Close the filler of a drone's 16 L spray tank. The neck has a male thread of 102 mm diameter and 4 mm pitch, and a flat sealing face, from 90 to 99 mm in diameter, 12.5 mm above the cap's lowest position; the flat gasket on it is 4 mm thick, with a bore of 84 mm. Operators open the cap by hand, in wet gloves, at every refill. The pumps draw 7 L/min, so air must get in through the cap while no liquid gets out, by way of a bought umbrella valve that is 15 mm across with a 3 mm stem. Farm chemicals and sun reach the cap, and 300 are needed a year.

Polypropylene withstands most farm chemicals and moulds cheaply. Plain grades turn brittle in the sun, so the cap needs a UV-stabilised one, black with about 2 % of carbon black. The thread is cut afterwards, as an unscrewing core would cost too much for 300 caps a year.

The gasket lies on a turned land under the crown, 8 mm wide. With the cap at its lowest there are 3.2 mm between land and neck, so the 4 mm gasket would be squeezed by a fifth. In solid rubber of 3 MPa that takes about 1 kN on the neck's face, and 20 N m at a friction of 0.2. A wet glove gives some 5 N m, or 250 N: the gasket then yields by about 6 %, or 0.25 mm, and the cap stops 0.55 mm higher. That still presses the gasket on with 0.19 MPa, against 0.003 MPa from 0.3 m of liquid. The thread stops 5 mm short of the crown and leaves the gasket its room.

Walls and crown are 3 mm thick. Thirty-two ribs round the outside give wet gloves a grip, and the sides taper slightly to leave the mould.

The valve's stem sits in a 3 mm hole at the centre. The mould is fed at that point, so drilling the hole also removes the gate. Four 2.5 mm holes round it admit the air: 117 cm³/s through 20 mm² is only 6 m/s.

CAD program (CadQuery, mm):

```python
"""Filler cap."""

import cadquery as cq


def turned(profile):
    """A solid of revolution about z, from corners (radius, distance along the axis)."""
    return cq.Workplane("XZ").polyline(profile).close().revolve(360, (0, 0), (0, 1))


FILLER_D = 102
FILLER_H = 12.5
CAP_RIM = (4, 1.2)  # round the filler cap's crown: width, height
CAP_WALL = 3
GASKET_ROOM = 3.2
CAP_SEAT, CAP_LAND = 8, 0.2  # the gasket lies on one turned land under the crown: its width and height
VENT_STEM = 3
VENT_HOLES = (4.5, 2.5, 4)
FILLER_DEEP = FILLER_H + GASKET_ROOM + CAP_LAND


def screw_cap(thread, deep, ribs):
    """A ribbed cap, its mouth on z = 0."""
    r, top, seat = thread / 2 + CAP_WALL, deep + CAP_WALL, thread / 2 - CAP_SEAT
    body = turned([
        (thread / 2, 0),
        (r + 0.2, 0),
        (r - 0.2, top - 1),
        (r - 1.2, top),
        (0, top),
        (0, deep),
        (seat - CAP_LAND, deep),
        (seat, deep - CAP_LAND),
        (thread / 2, deep - CAP_LAND),
    ])
    rib = cq.Solid.makeCone(1.4, 1, top - 2)
    grip = (
        cq.Workplane("XY")
        .polarArray(r - 0.5, 0, 360, ribs)
        .eachpoint(lambda loc: rib.moved(loc), True)
    )
    return body.union(grip)


(wide, high), r, top = CAP_RIM, FILLER_D / 2 + CAP_WALL - 1.2, FILLER_DEEP + CAP_WALL
rim = turned([(r, top), (r - high / 2, top + high), (r - wide + high, top + high), (r - wide, top)])
vents = (
    cq.Workplane("XY")
    .circle(VENT_STEM / 2)  # for the vent valve
    .polarArray(VENT_HOLES[0], 0, 360, VENT_HOLES[2])
    .circle(VENT_HOLES[1] / 2)
    .extrude(top + high)
)

result = screw_cap(FILLER_D, FILLER_DEEP, 32).union(rim).cut(vents)
```
